This part holds the crank axle of a pedal-driven exercise machine on top of its post. Positions run along the axle from the machine's middle plane, left negative.

- Two ball bearings, 25 × 47 × 12 mm. A crank hub closes on the left one's outer face at -43 mm, and a shoulder of the axle stops the right one's at +27 mm.
- The post is a square steel tube, 47.6 mm wide, centred on the middle plane. The axle crosses it at right angles. The joint is permanent.
- Bolt heads on a pulley turn from +28 mm outwards.
- Up to 867 N acts on a pedal 182 mm to either side, once a turn, for 3.3 million turns.
- We need 20,000 a year, for dry rooms.

With the bearings at the two ends, their centres are 58 mm apart. A load of 867 N on the right pedal then puts 867 × 219/58 = 3.3 kN on the right bearing. Any closer spacing would raise that.

I use thick S235 tube, 57.15 mm outside with a 41.3 mm bore, 70 mm long. The 7.9 mm wall leaves 5 mm around the bearings. It also leaves a shoulder 2.9 mm high behind each outer ring, so no retaining rings are needed.

Each seat is 12 mm deep and 0.012 mm under the ring's 47 mm, for a light press fit. Welding to the post pulls the tube out of round, so the seats are only rough-bored at first and are finished after the weld. The outside stays as drawn, and the post is notched to fit it.

The model, in CadQuery:

```python
"""Bearing shell."""

import cadquery as cq

INCH = 25.4
BOSS_Y = (43, 66)
SEAT_FIT = 0.012  # bearing seats are this much under the outer ring
SHELL_D, SHELL_BORE, SHELL_Y, SHELL_SEAT_D, SHELL_SEAT_L = 2.25 * INCH, 1.625 * INCH, (-BOSS_Y[0], 27), 47, 12  # bearing 6005


shell = (
    cq.Workplane("XY", origin=(0, 0, SHELL_Y[0]))
    .circle(SHELL_D / 2)
    .circle(SHELL_BORE / 2)
    .extrude(SHELL_Y[1] - SHELL_Y[0])
)
for end in ("<Z", ">Z"):
    shell = (
        shell.faces(end)
        .workplane(origin=(0, 0, 0))
        .circle((SHELL_SEAT_D - SEAT_FIT) / 2)
        .cutBlind(-SHELL_SEAT_L)
    )

result = shell
```
